A pipe robot is dragged home by its tether, whose end fitting swings on a bolt in a clevis at the tail. This part goes between bolt and fitting.

- Clevis: gap 12.4 mm, closed by an M6 bolt with a lock nut.
- End fitting: an aluminium tongue 11 mm thick with a 10 mm hole. It must stay free to swing when the bolt is tight.
- Pull: up to 1,500 N.
- Sewage with sand, no grease, 100 a year.

Without a spacer the tight bolt would pull the clevis shut on the tongue. The sleeve is 12.4 mm long, the full gap, so the bolt clamps it between the cheeks and the 11 mm tongue keeps 1.4 mm of play.

The outside is 9.2 mm in a 10 mm hole. That is loose for a bearing, but the fitting only hangs there like a shackle, and sand can fall through where a close fit would jam. The 6.2 mm bore slides over the bolt and leaves a wall of 1.5 mm.

At full pull the pressure is 1,500 / (9.2 x 11) = 15 MPa, averaged over the sleeve's full width. But in so loose a hole it bears only on a strip, by Hertz's formula about 0.9 mm wide, with a peak of 190 MPa. That is still under the 240 MPa at which the tongue's 6061-T6 yields, and drawn phosphor bronze bears it at slow swings without grease. Bronze resists the wet, but in sewage it makes the aluminium that it touches corrode. So the joint is rinsed and dried after each run, and the end fitting is replaced once its hole is pitted or worn oval. The sleeve is turned and parted from bar, with its outer edges broken.

The part in build123d (millimetres):

```python
"""Anchor sleeve. The tether's end fitting hangs on it like a shackle, with room for grit."""

from build123d import *

EDGE = 0.3  # broken edge
PIVOT_D = 10
SLEEVE_BORE = 6.2
TOW_GAP = 12.4


def outline(plane, corners):
    """A closed outline. A third value at a corner is its chamfer, or, if negative, its radius."""
    with BuildSketch(plane) as sketch:
        area = sum(a[0] * b[1] - a[1] * b[0] for a, b in zip(corners, corners[1:] + corners[:1]))
        Polygon(*[c[:2] for c in corners][::1 if area > 0 else -1], align=None)
        for u, v, size in (c for c in corners if len(c) == 3):
            corner = sketch.vertices().sort_by_distance((u, v, 0))[0]
            chamfer(corner, size) if size > 0 else fillet(corner, -size)
    return sketch.sketch


def half_section(corners):
    """The section of a turned piece, from (diameter, z) corners."""
    return outline(Plane.XZ, [(c[0] / 2, *c[1:]) for c in corners])


d = PIVOT_D - 0.8
with BuildPart() as sleeve:
    revolve(half_section([(SLEEVE_BORE, 0), (d, 0, EDGE), (d, TOW_GAP, EDGE), (SLEEVE_BORE, TOW_GAP)]), Axis.Z)

result = sleeve.part
```
